Design the blade for a folding two-blade propeller that turns clockwise seen from above. Datum: the upright pivot axis at the root's mid-height, x outward. The pivot lies 30 mm from the rotor axis, and the tip reaches x 305.

- The root lies between two flat washers, 21 mm across and 8 mm apart.
- An aluminium eye inside the root takes the pivot: 16 mm across, 8 mm high, with a nose of the same height that reaches x 10 and has a 2 mm hole at x 7.5 for the mould's locating pin. Its tang, 3 mm thick and 11 mm wide at the end, lies from 0.9 mm below the datum to 2.1 mm above it, reaches x 32 and has 6 mm holes at x 15 and 25.
- A hub pillar, 24 mm wide, has its face at x -11.5. The blade must fold 90° either way.
- A latch stands about 2 mm outside the tip's circle and tops out 14.8 mm below the datum.

Each blade lifts 32 N at 4100 rpm and 50 N at 5200 rpm, where it pulls outward with 2.1 kN. Rain and sun. 800 a year.

A twisted blade that must match its partner in weight calls for a mould, and 800 a year supports one. I use PA6 with 30 % glass. The mould parts along the chords, and the gate sits on a small flat at the root's end.

The plastic flows round the eye and through the tang's two holes, so the 2.1 kN passes through keyed metal and not through a bare plastic hole. The root is 8 mm thick with an 11 mm end radius, which clears the pillar by 0.5 mm as it folds.

The chord grows to 58 mm at x 76 and narrows toward the tip. Pitch falls from 16.5° to 8.5°, and thickness from 4.4 to 2.2 mm over the same length. The trailing edge is 1 mm thick so that it fills.

The blade rises outward by 1.5°. At full speed the pull then has a downward part of 2100 x 0.026 = 55 N, which offsets much of the bending from 50 N of lift. The rise also keeps the tip well above the latch beside its path.

CAD program (FreeCAD, mm):

```python
"""Blade CW."""

import math
import FreeCAD as App
import Part
from FreeCAD import Vector

DRAFT = 1
ROOT_T = 8
ROOT_R = 11
ROOT_L = 16
EYE_R = 8
EYE_PIN_X = 7.5
EYE_NOSE_R = 2.5
TANG_L, TANG_R, TANG_Z, TANG_T, TANG_KEY_X, TANG_KEY_D = 26.5, 5.5, -0.9, 3, (15, 25), 6  # its tang reaches into the neck, where the plastic keys through it
NECK_MARK_X, NECK_MARK_D, NECK_MARK_Z = 20, 4, 3.3
GATE_FLAT_X = -10.7  # a flat on the root's end takes the gate
EDGE_T, CONE_FROM, CONING = 1, 19, 1.5  # the blades rise outward, so that the tips clear the latch by 14 mm and their pull takes off most of the thrust's bending
BLADE_ROWS = [  # from the pivot, leading edge, trailing edge, thickness, pitch angle, rise, share of aerofoil
    (10, 10.4, 10.4, 7.4, 0, 0, 0), (19, 10.4, 10.4, 7.2, 0, 0, 0), (29, 11, 13, 6.4, 5, 0, 0.4), (42, 12.5, 21, 5.2, 12, 0, 0.8),
    (58, 14, 34, 4.5, 16, 0, 1), (76, 15, 43, 4.4, 16.5, 0, 1), (96, 15, 40, 4.3, 15.5, 0, 1), (120, 15, 33, 4.1, 14, 0, 1),
    (150, 14.5, 26, 3.8, 12.5, 0, 1), (185, 14, 21, 3.5, 11.5, 0, 1), (220, 13.5, 17, 3.2, 10.5, 0, 1), (250, 13, 14.5, 2.9, 9.5, 0, 1),
    (272, 12.5, 13, 2.6, 9, 0, 1), (286, 12.2, 12.5, 2.5, 8.5, 0, 1), (295, 11.5, 12.2, 2.4, 8.5, -0.5, 1), (301, 8.5, 12, 2.3, 8.5, -2.5, 1),
    (305, 2, 12, 2.2, 8.5, -5.5, 1)]


def tan(degrees):
    return math.tan(math.radians(degrees))


def polar(r, degrees):
    return r * math.cos(math.radians(degrees)), r * math.sin(math.radians(degrees))


def aerofoil(x, lead, trail, thick, angle, rise, share):
    """A blade's section: from the blunt trailing edge over the back, round the nose and along the face."""
    def point(u, side):
        wing = 2.6 * math.sqrt(u) * (1 - u)
        neck = (1 - abs(2 * u - 1) ** 5) ** 0.5
        height = (share * wing + (1 - share) * neck) * (thick - EDGE_T * u) * (0.5 + 0.2 * share * side) + EDGE_T / 2 * u
        y = u * (lead + trail) - lead
        return Vector(x, y, rise + max(0, x - CONE_FROM) * tan(CONING) - y * tan(angle) + side * height)

    steps = [(1 - math.cos(math.pi * k / 10)) / 2 for k in range(11)]
    points = [*(point(u, 1) for u in steps[::-1]), *(point(u, -1) for u in steps[1:])]
    curve = Part.BSplineCurve()
    curve.interpolate(Points=points, Parameters=[float(k) for k in range(len(points))])
    return Part.Wire([curve.toShape(), Part.LineSegment(points[-1], points[0]).toShape()])


def teardrop(r, tip_r, length):
    """Two circles on the x axis, joined by their tangents."""
    angle = math.degrees(math.acos((r - tip_r) / length))
    (x0, y0), (x1, y1) = polar(r, angle), polar(tip_r, angle)
    a, b = Vector(x0, y0, 0), Vector(x0, -y0, 0)
    c, d = Vector(length + x1, -y1, 0), Vector(length + x1, y1, 0)
    return Part.Face(Part.Wire([
        Part.Arc(a, Vector(-r, 0, 0), b).toShape(),
        Part.LineSegment(b, c).toShape(),
        Part.Arc(c, Vector(length + tip_r, 0, 0), d).toShape(),
        Part.LineSegment(d, a).toShape()]))


def root_outline(z):
    """The root's outline at a height; the draft narrows it away from the middle."""
    inset = abs(z) * tan(DRAFT)
    r, flat, end = ROOT_R - inset, GATE_FLAT_X + inset, ROOT_L - inset
    y = math.sqrt(r ** 2 - flat ** 2)
    a, b, c = Vector(0, r, z), Vector(flat, y, z), Vector(flat, -y, z)
    d, e, f = Vector(0, -r, z), Vector(end, -r, z), Vector(end, r, z)
    return Part.Wire([
        Part.Arc(a, Vector(*polar(r, 135), z), b).toShape(),
        Part.LineSegment(b, c).toShape(),
        Part.Arc(c, Vector(*polar(r, 225), z), d).toShape(),
        Part.LineSegment(d, e).toShape(),
        Part.LineSegment(e, f).toShape(),
        Part.LineSegment(f, a).toShape()])


def eye_form():
    """The eye before its bore and its pin hole are cut."""
    eye = teardrop(EYE_R, EYE_NOSE_R, EYE_PIN_X).translated(Vector(0, 0, -ROOT_T / 2)).extrude(Vector(0, 0, ROOT_T))
    tang = teardrop(EYE_R, TANG_R, TANG_L).translated(Vector(0, 0, TANG_Z)).extrude(Vector(0, 0, TANG_T))
    form = eye.fuse(tang).removeSplitter()
    for x in TANG_KEY_X:
        form = form.cut(Part.makeCylinder(TANG_KEY_D / 2, TANG_T, Vector(x, 0, TANG_Z)))
    return form


def make_blade_cw():
    root = Part.makeLoft([root_outline(z) for z in (-ROOT_T / 2, 0, ROOT_T / 2)], True, True)
    wing = Part.makeLoft([aerofoil(*row) for row in BLADE_ROWS], True, False, False, 8)
    blade = root.fuse(wing).removeSplitter()
    blade = blade.cut(eye_form())
    mark = Part.makeCone(NECK_MARK_D / 2, NECK_MARK_D / 2 + tan(20), 1, Vector(NECK_MARK_X, 0, NECK_MARK_Z))
    return blade.cut(mark).removeSplitter()


result = make_blade_cw()
Part.show(result)
```
